Stub axle for a robot's drive wheel, 200 a year (two each). Positions run outward from the robot's centre line.

A gearhead drives it through a 15 mm hollow shaft, from 16 to 69 mm, with a keyway for a 5 × 5 × 20 key. Two bearings, 15 mm bore and 9 mm wide, sit at 73–82 and 87–96 with a spacer between; the axle must be held endways in them. A fixed cover with a 28 mm hole follows to 99 mm. Its screw heads reach 102 mm and come within 23 mm of the axis.

The wheel's web seats at 106 mm. It has an 18 mm bore and four M5 clearance holes on a 22 mm square. For removal it can slide outward only 6 mm before it must drop free.

Loads: 280 N at 121 mm (250 N up from the floor and 128 N of thrust, square to each other), and 8 N m peak torque. Damp floors.

Shaft and wheel flange are one piece of C45, turned from bar, so there is no joint to work loose between key and flange. Both bearing seats and the flange are turned in one chucking. The seats are ground to k6 last, and the steel is blackened.

A 19.5 mm collar stops the outer bearing at 96 mm and passes through the cover. A clip in a 12 mm groove holds the inner one at 73. That groove is the weakest place: 8 N m gives 16 × 8,000 / (π × 12³) = 24 MPa in shear. Bending at the collar is 280 × 25 = 7 N m, or 21 MPa.

The gearhead's end is 14.98 mm, a sliding fit. The flange is 42 mm across, inside the cover's screw heads, and 6 mm thick for the M5 threads. The wheel's pilot is only 3 mm long, so the wheel is free within its 6 mm.

The model, in build123d:

```python
"""Axle. Along z, which counts from the robot's centre."""

from build123d import *

WHEEL_X = 106
WHEEL_BOLTS = 22
ROCKER_X = 70
ROCKER_T = 26
ROCKER_OUT = ROCKER_X + ROCKER_T
BEARING_BORE = 15
BEARING_W = 9
SPACER_W = 5
BEARING_X = (ROCKER_OUT - 2 * BEARING_W - SPACER_W, ROCKER_OUT - BEARING_W)
AXLE_FROM, AXLE_SLIP, AXLE_SEAT, COLLAR_D = 36, 14.98, 15.01, 19.5  # seats 15 h7 and k6
HUB_D, HUB_T, HUB_PILOT = 42, 6, 17.95  # the axle's flange; the wheel leaves its short pilot within its 6 mm of outward travel
AXLE_TO = WHEEL_X + 3
AXLE_GROOVE, AXLE_CLIP = 12, 1.3  # DIN 6799
KEY_SIZE, KEY_L, KEY_DEPTH, KEY_X = 5, 20, 3, 52  # DIN 6885 A
CUT = Mode.SUBTRACT


def turned(*profile):
    """A half section of (radius, z) points, to be revolved about Z."""
    with BuildSketch(Plane.XZ) as half:
        Polygon(*profile, align=None)
    return half.sketch


slip, seat, collar, groove, clip = AXLE_SLIP / 2, AXLE_SEAT / 2, COLLAR_D / 2, AXLE_GROOVE / 2, BEARING_X[0]
hub, pilot = HUB_D / 2, HUB_PILOT / 2
with BuildPart() as axle:
    revolve(turned((0, AXLE_FROM), (slip - 0.8, AXLE_FROM), (slip, AXLE_FROM + 0.8), (slip, clip - AXLE_CLIP - 0.05), (groove, clip - AXLE_CLIP - 0.05), (groove, clip), (seat, clip),
                   (seat, ROCKER_OUT), (collar, ROCKER_OUT), (collar, WHEEL_X - HUB_T), (hub, WHEEL_X - HUB_T), (hub, WHEEL_X),
                   (pilot, WHEEL_X), (pilot, AXLE_TO - 0.5), (pilot - 0.5, AXLE_TO), (0, AXLE_TO)))
    with Locations((0, 0, WHEEL_X)), GridLocations(WHEEL_BOLTS, WHEEL_BOLTS, 2, 2):
        Hole(5 / 2, HUB_T)
    with BuildSketch(Plane.YZ.offset(BEARING_BORE / 2 - KEY_DEPTH)), Locations((0, KEY_X)):
        SlotOverall(KEY_L, KEY_SIZE, rotation=90)
    extrude(amount=KEY_SIZE, mode=CUT)

result = axle.part
```
